A robot joint's round housing is closed by a plastic cover on a slanted joint. This part keeps coolant mist and dust out there, to IP54.

- The housing is a tube, 148 mm outside and 138 mm inside. It is cut off on a plane that rises 30 mm over its 74 mm radius.
- The cover's ring stops 1.3 mm from that rim, measured square to it.
- A centring lip on the cover, 137.4 mm across, dips inside the tube.
- Three M3 screws hold the cover, so the closing force must stay low.
- The cover comes off for service, and the seal should stay in place on the rim.
- Nothing may show outside the tube.
- 50 a year.

Three small screws and a plastic cover call for a soft seal, so this is closed off with foam rather than solid rubber. The foam must be closed-cell: open cells would soak up the coolant mist and pass it on inside. A 2 mm sheet squeezed to 1.3 mm gives up about a third of its thickness, which takes up small errors of both faces.

The slanted cut turns the round tube into an ellipse, longer by √(30² + 74²)/74 = 1.08. The gasket follows it: 147 x 158.6 mm outside and 139 x 150 mm inside. A circular ring would be 11.6 mm short across the slope and miss the rim.

Its band is 4 mm wide on a 5 mm wall. It stays half a millimetre back from the outside, so it doesn't show, and from the inside, clear of the centring lip.

It is cut flat from self-adhesive sheet. The adhesive holds it on the housing when the cover comes off.

CAD program (CadQuery, mm):

```python
"""Large cap gasket. Lies on the housing's slanted rim, and is squeezed by a third."""

import math
import cadquery as cq

d, wall, rim = 148, 5, (140, 30)
CAP_FOAM = 2
bore = d - 2 * wall

stretch = math.hypot(rim[1], d / 2) / (d / 2)
outer_r, inner_r = d / 2 - 0.5, bore / 2 + 0.5
gasket = (
    cq.Workplane("XY")
    .ellipse(outer_r, outer_r * stretch)
    .ellipse(inner_r, inner_r * stretch)
    .extrude(CAP_FOAM)
)

result = gasket
```
